This part ties a cross slide to its drive belt and trips the slide's home switch. The datum is the middle of its seat, the top of a bracket leg 60 mm long (x) and 10 mm deep (y), with M4 threads at x = -22 and 22, y = 0; z is up and y rearward. The T5 belt, 10 mm wide, runs along x with its smooth back at y = 21.7 and its middle at z = 23, and is gripped from its toothed side by a plate 40 x 20 x 6 mm with M3 threads at x = -10 and 10, z = 16 and 30; it pulls with up to 31 N. At the left end of travel the switch's face is at x = -46, y = 29, z = 23, and must see metal 1 mm away from 3.5 mm before the end; there a wall stands at y = 30 beyond x = -38. A cable tray hangs at z = 34.5. One is needed, indoors.

The belt needs a firm wall behind its smooth back, so the arm is a milled aluminium L: a foot on the bracket leg and an upright wall 9.3 mm thick with its face at y = 21.7. The belt's 31 N acts 23 mm above the seat. Over screws 44 mm apart that adds only 16 N to each.

The clamp plate hangs down to z = 13, lower than the foot's 17 mm top. A trough between foot and wall, with its floor at z = 8, makes room for it. The clamp's screws come through the wall from behind, where a key reaches them.

For the switch, a flag runs out to x = -49.5, which is 3.5 mm past the switch's middle at the end of travel. Its back is at y = 28. That gives the 1 mm sensing gap and clears the wall at y = 30, while the thicker arm, whose back is at y = 31, stops at x = -30. The top, at z = 33, passes 1.5 mm under the tray.

CAD program (OpenSCAD, mm):

```openscad
// Belt arm.

$fn = 96;
eps = 0.01;

CLEARANCE_3 = 3.4;
CLEARANCE_4 = 4.5;

function span(width, middle = 0) = [middle - width / 2, middle + width / 2];

BELT_PITCH = 5;
BELT_BACK = 1;
BELT_CORD = 0.42;
X_TEETH = 24;
CARRIAGE_H = 18;
CARRIAGE_L = 60;
SENSING_GAP = 1;

function pitch_radius(teeth) = teeth * BELT_PITCH / (2 * PI);
function tip_radius(teeth) = pitch_radius(teeth) - BELT_CORD;

// Zones are blocks or pockets by their limits: [x, y, z], each [low, high]
GANTRY_Y = 76;
FOOT_Y = span(CARRIAGE_L);
CLAMP_X = span(20);  // toothed plate of the X belt
CLAMP_ACROSS = span(14);
CLAMP_ALONG = span(20);
WALL_T = 10;
BOX_L = 86;
BOX_Y = GANTRY_Y + FOOT_Y[0] + BOX_L / 2;
BEAM_Y = 62;
X_BELT_Y = 94;
X_BELT_H = 112.5;
WALL_Y = span(BOX_L - WALL_T);
X_SWITCH_Y = -WALL_T / 2 - 1;  // the switch's face stands 1 out of the wall
SLIDE_Y = BEAM_Y - CARRIAGE_H;
SLIDE_H = 77;
SLIDE_W = 60;
BRACKET = [span(SLIDE_W), [0, 53], [-11.5, 12.5]];
BRACKET_WINDOW = [BRACKET.x, [8, 43], [-2, BRACKET.z[1]]];
ARM_SCREWS_X = span(44);
ARM_SCREWS_Y = (BRACKET_WINDOW.y[1] + BRACKET.y[1]) / 2;
ARM_AT = SLIDE_H + BRACKET.z[1];  // the belt arm stands on the bracket's rear leg
ARM_Y = SLIDE_Y + ARM_SCREWS_Y;
ARM_FACE = round(10 * (X_BELT_Y + tip_radius(X_TEETH) + BELT_BACK - ARM_Y)) / 10;
ARM = [span(SLIDE_W), [-5, 31], [0, X_BELT_H + CLAMP_X[1] - ARM_AT]];
ARM_STEP = [ARM.x, [ARM.y[0], ARM_FACE], [17, ARM.z[1]]];
ARM_TROUGH = [ARM.x, [8, ARM_FACE], [8, ARM_STEP.z[0]]];
ARM_FLAG = [
    [ARM.x[0] - 19.5, ARM.x[0]],
    [ARM_FACE, BOX_Y + WALL_Y[1] + X_SWITCH_Y - SENSING_GAP - ARM_Y],
    ARM_STEP.z
];  // reaches the switch's middle 3.5 before the end of travel

module prism(zone) {
    translate([zone.x[0], zone.y[0], zone.z[0]])
        cube([zone.x[1] - zone.x[0], zone.y[1] - zone.y[0], zone.z[1] - zone.z[0]]);
}

module arm_screw_holes() {
    for (x = ARM_SCREWS_X)
        translate([x, 0, -eps])
            cylinder(d = CLEARANCE_4, h = ARM_STEP.z[0] + 2 * eps);
}

module arm_clamp_holes() {
    for (x = CLAMP_ALONG, v = CLAMP_ACROSS)
        translate([x, ARM.y[1] + eps, X_BELT_H - ARM_AT + v])
            rotate([90, 0, 0])
                cylinder(d = CLEARANCE_3, h = ARM.y[1] - ARM_FACE + 2 * eps);
}

module arm() {
    difference() {
        prism(ARM);
        prism([ARM_STEP.x + [-eps, eps], ARM_STEP.y + [-eps, 0], ARM_STEP.z + [0, eps]]);
        prism([ARM_TROUGH.x + [-eps, eps], ARM_TROUGH.y, ARM_TROUGH.z + [0, eps]]);
        arm_screw_holes();
        arm_clamp_holes();
    }
    prism([ARM_FLAG.x + [0, eps], ARM_FLAG.y, ARM_FLAG.z]);
}

arm();
```
